The head of a pallet truck's steering handle houses its controls. Measure x rearwards and z upwards from the handle's hinge. A 60 x 50 mm steel arm, leaning 7 degrees forward with its middle line 11 mm behind the hinge, ends inside the head 295 mm up. An 18 mm steel bar crosses head and arm at (-21, 274), and a fixed 12 mm axle crosses the head at (-86, 430). They hold the lower and upper ends of the handles, which are pulled forwards with 150 N at a height of about 412 mm. A 6 mm rod swings 25 degrees each way about the axle at 15 mm radius. Thumb paddles turn 52 mm either side of the centre. A safety button at (-118, 452), facing forwards and 37 degrees up, slides 4 mm on two 8 mm shoulder screws, 32 mm apart and 25 mm below its middle, and must not jam when pressed off-centre. A 64 x 60 mm circuit board needs access from behind. Also screwed on are a switch under the button, a sensor for the rod inside one side and a key panel on the front. We need 150 a year.

Tubes, slots and bosses run in five directions here, which a mould could only release with many slides. At 150 a year I print it in PA12 powder, as a shell 100 mm wide with 2.5 mm walls. That leaves 2 mm to the paddles.

A sleeve fits the arm with 0.25 mm a side, and the 18 mm bar has its own tube, so bar and arm hold the head in place. The plastic carries the pull too: 150 N, 138 mm above the bar, tips the handles with 20.7 N m, so the axle, 169 mm from the bar, loads the head's sides with at least 122 N. The head could turn on a round bar, which also has 0.2 mm of play each way, so the sleeve must stop it: with about 380 N at its lower edge in front, 25.5 mm below the bar, and 530 N at its upper edge behind, 20.5 mm above the bar. The stiff arm presses there near its corners, 5 mm from the sleeve's sides. Taken 20 mm high, the front, 5 mm thick, bends with about 12 N/mm2, but the sleeve's rear wall, only 3.25 mm thick, with about 38, too near the 48 that printed PA12 bears. The gap of up to 4 mm between that wall and the head's back must be filled; almost 10 mm thick at the upper edge, it then bends with about 4. Round the 12 mm axle the sides thicken to 6 mm, with curved slots for the swinging rod.

The button's guides are tubes 62 mm long. With friction of 0.2 they would lock only if the push were more than 155 mm off their line, well beyond the head's width. The back is open for the board, with bosses for it and for a lid.

The model, in FreeCAD:

```python
"""Tiller head, drawn from the handle's hinge. The result is turned upright, as it is printed: its origin is the middle of the 18 mm bar, and its z runs up the head, which leans 28 degrees forward on the truck."""

import math
import FreeCAD as App
import Part
from FreeCAD import Vector

SIDES = (-1, 1)  # the signs of a mirrored pair
AFT = Vector(1, 0, 0)
PORT = Vector(0, 1, 0)
NEAR = Vector(0, -1, 0)
CLEAR = {3: 3.4, 4: 4.5, 5: 5.5, 6: 6.6, 8: 9, 10: 11, 12: 13.5}  # ISO 273, medium
TILLER_LEAN = 7
ARM_W = 60
ARM_DEEP = 50
ARM_OFF = 11
ARM_TO = 295
HEAD_HALF = 50
HEAD_T = 2.5
GRIP_BAR_D = 18
GRIP_AT = (-21, 274)
THROTTLE_AT = (-86, 430)


def sin(a):
    return math.sin(math.radians(a))


def cos(a):
    return math.cos(math.radians(a))


def polar(r, a):
    return r * cos(a), r * sin(a)


def corners(dx, dy, x=0, y=0):
    return [(x + a * dx, y + b * dy) for a in SIDES for b in SIDES]


def mirrored(*half):
    """An outline that is symmetric about its second axis, from its right half."""
    return [*half, *[(-c[0], *c[1:]) for c in reversed(half)]]


def at(x, y, z=0):
    return App.Placement(Vector(x, y, z), App.Rotation())


def facing(point, way, across):
    """A place whose z points the given way, and its x across: where a screw's head stands, or a hole begins."""
    return App.Placement(Vector(*point), App.Rotation(across, way.cross(across), way, "ZXY"))


def outline(*points):
    """A closed outline; a third number is that corner's radius."""
    spots = [Vector(p[0], p[1], 0) for p in points]
    bends = []
    for i, p in enumerate(points):
        r = p[2] if len(p) > 2 else 0
        back = (spots[i - 1] - spots[i]).normalize()
        ahead = (spots[(i + 1) % len(spots)] - spots[i]).normalize()
        half = back.getAngle(ahead) / 2
        reach = r / math.tan(half)
        middle = spots[i] + (back + ahead).normalize() * (r / math.sin(half) - r)
        bends.append((r, spots[i] + back * reach, middle, spots[i] + ahead * reach))
    edges = []
    for i, (r, start, middle, end) in enumerate(bends):
        if r:
            edges.append(Part.Arc(start, middle, end).toShape())
        edges.append(Part.LineSegment(end, bends[(i + 1) % len(bends)][1]).toShape())
    return Part.Face(Part.Wire(edges))


def rounded(width, high, r):
    return outline(*mirrored((width / 2, -high / 2, r), (width / 2, high / 2, r)))


def prism(place, face, a, b):
    """Extrudes a face from a to b along the z of its place."""
    solid = face.translated(Vector(0, 0, min(a, b))).extrude(Vector(0, 0, abs(b - a)))
    return solid.transformed(place.toMatrix())


def boss(d, a, b, places):
    """A cylinder from a to b along the z of each place."""
    return [Part.makeCylinder(d / 2, abs(b - a), Vector(0, 0, min(a, b))).transformed(p.toMatrix()) for p in places]


def holes(d, places, depth):
    return boss(d, -depth, 0, places)


ARM = App.Placement(Vector(0, 0, 0), App.Rotation(Vector(0, 1, 0), -TILLER_LEAN))
KEYPAD = facing((-17.5, 0, 370.5), Vector(cos(24), 0, sin(24)), PORT)  # its y runs up the head's back
DIAL = facing((-112.5, 0, 334), Vector(-cos(16), 0, -sin(16)), NEAR)  # its y runs up the key panel
BELLY = facing((-118, 0, 452), Vector(-cos(37), 0, sin(37)), NEAR)
THROTTLE = facing((THROTTLE_AT[0], 0, THROTTLE_AT[1]), PORT, AFT)
GRIP_AXLE_D, AXLE_PAD, TIE_D, TIE_R, TIE_ANGLE = 12, (46, 6), 6, 15, 143
THROTTLE_TURN = 25
THROTTLE_SCREWS = [polar(15, TIE_ANGLE + s * 90) for s in SIDES]
HEAD = App.Placement(Vector(GRIP_AT[0], 0, GRIP_AT[1]), App.Rotation(Vector(0, 1, 0), -28))
GRIP_BAR = facing((GRIP_AT[0], 0, GRIP_AT[1]), PORT, AFT)
TILLER_HOLES = corners(27, 25)
TILLER_BOARD_DEEP = 44
TILLER_BOARD_AT = KEYPAD * at(0, -8, -TILLER_BOARD_DEEP)
LID_SCREWS = [KEYPAD * at(s * 39, y) for s in SIDES for y in (-32, 30)]
DIAL_SCREWS = [DIAL * at(s * 31, 47) for s in SIDES]
BELLY_SCREWS = [(s * 20, 0) for s in SIDES]
BELLY_GUIDES, GUIDE_TUBE, GUIDE_SCREW = [(s * 16, -25) for s in SIDES], (14, 60, 2), (8, 80, 6, 11)  # a tube's diameter, depth and height; a screw's shoulder and thread


def head_outline(wall):
    top = [(BELLY * at(0, v)).Base for v in (-38, 38)]
    side = outline((-50, 246, 8), (12, 240, 8), (12, 290, 90), (2, 327), (-37, 414, 90), (-76, 462), (top[1].x, top[1].z), (top[0].x, top[0].z), (-94, 372, 90), (-56, 312, 80))
    return side.makeOffset2D(-wall) if wall else side


def head_body(wall):
    upright = facing((0, 0, 0), NEAR, AFT)
    body = prism(upright, head_outline(wall), wall - HEAD_HALF, HEAD_HALF - wall)
    if not wall:
        rims = [e for e in body.Edges if abs(e.CenterOfMass.y) > HEAD_HALF - 0.01]
        body = body.makeFillet(5, [e for e in rims if BELLY.inverse().multVec(e.CenterOfMass).z < -1])
    return body


def lid_region(gap):
    """The part of the head's back that lifts off, drawn in the keypad's y and z."""
    return outline((-56 - gap, 20), (-56 - gap, -12 - gap), (55, -12 - gap), (104 + gap, -30 - gap), (104 + gap, 20))


def tie_slot(width):
    """The room in which the throttle's rod swings."""
    r = width / 2
    a, b = TIE_ANGLE - THROTTLE_TURN, TIE_ANGLE + THROTTLE_TURN
    outer = [Vector(*polar(TIE_R + r, t)) for t in (a, TIE_ANGLE, b)]
    inner = [Vector(*polar(TIE_R - r, t)) for t in (b, TIE_ANGLE, a)]
    end_b = Vector(*polar(TIE_R, b)) + Vector(*polar(r, b + 90))
    end_a = Vector(*polar(TIE_R, a)) + Vector(*polar(r, a - 90))
    arcs = [
        Part.Arc(*outer),
        Part.Arc(outer[2], end_b, inner[0]),
        Part.Arc(*inner),
        Part.Arc(inner[2], end_a, outer[0]),
    ]
    return Part.Face(Part.Wire([arc.toShape() for arc in arcs]))


def head_shell():
    body = head_body(0)
    part = body.cut(head_body(HEAD_T))

    adds = boss(GRIP_BAR_D + 7, -HEAD_HALF + 1, HEAD_HALF - 1, [GRIP_BAR])
    adds += boss(8, -8, -1, [BELLY * at(*p) for p in BELLY_SCREWS])
    for s in SIDES:
        adds += boss(AXLE_PAD[0], s * (HEAD_HALF - AXLE_PAD[1]), s * (HEAD_HALF - 1), [THROTTLE])
    for x, y in BELLY_GUIDES:
        adds.append(prism(BELLY * at(x, y - 15), rounded(3, 30, 0), -GUIDE_TUBE[1], -1))
    adds.append(prism(ARM * at(ARM_OFF, 0, 272), rounded(ARM_DEEP + 7, ARM_W + 7, 0), -23, 23))
    part = part.multiFuse(adds).removeSplitter()
    arm_half = ARM_TO - 260 + 1
    part = part.cut(prism(ARM * at(ARM_OFF, 0, 260), rounded(ARM_DEEP + 0.5, ARM_W + 0.5, 0), -arm_half, arm_half))

    adds = boss(10, -50, -12.2, LID_SCREWS)
    for s in SIDES:
        for y in (-32, 30):
            adds.append(prism(KEYPAD * at(s * 43.5, y, -12.2), rounded(9, 6, 0), -38, 0))
    adds += boss(8, -40, 0, [TILLER_BOARD_AT * at(*p) for p in TILLER_HOLES])
    adds += boss(9, -38, -15, DIAL_SCREWS)
    part = part.multiFuse(adds).removeSplitter()
    part = part.common(body)
    part = part.cut(prism(KEYPAD * facing((0, 0, 0), AFT, PORT), lid_region(0.5), -HEAD_HALF - 1, HEAD_HALF + 1))

    rim = BELLY * at(0, -1.5)
    part = part.fuse(prism(rim, rounded(90, 65, 10), 0, 10)).removeSplitter()
    part = part.cut(prism(rim, rounded(90 - 2 * HEAD_T, 65 - 2 * HEAD_T, 10 - HEAD_T), 0, 10))
    guides = [BELLY * at(*p) for p in BELLY_GUIDES]
    part = part.multiFuse(boss(GUIDE_TUBE[0], -GUIDE_TUBE[1], GUIDE_TUBE[2], guides)).removeSplitter()

    cuts = boss(GUIDE_SCREW[0] + 0.4, -GUIDE_TUBE[1], GUIDE_TUBE[2], guides)
    cuts += boss(GRIP_BAR_D + 0.3, -60, 60, [GRIP_BAR])
    cuts += boss(GRIP_AXLE_D + 0.2, -60, 60, [THROTTLE])
    cuts.append(prism(THROTTLE, tie_slot(TIE_D + 2), -60, 60))
    cuts += holes(2.8, [p * at(0, 0, -12.2) for p in LID_SCREWS], 14)
    cuts += holes(2.3, [TILLER_BOARD_AT * at(*p) for p in TILLER_HOLES], 10)
    cuts += holes(2.8, DIAL_SCREWS, 35)
    cuts += holes(2.3, [BELLY * at(*p) for p in BELLY_SCREWS], 8)
    cuts += holes(8, [BELLY * at(0, -21)], HEAD_T + 3)
    cuts += holes(CLEAR[3], [THROTTLE * at(*p, HEAD_HALF) for p in THROTTLE_SCREWS], AXLE_PAD[1])
    cuts += holes(14, [DIAL * at(0, -20, -20)], 34)
    for tool in cuts:
        part = part.cut(tool)
    return part.removeSplitter()


shape = head_shell()

result = shape.transformed(HEAD.inverse().toMatrix())
Part.show(result)
```
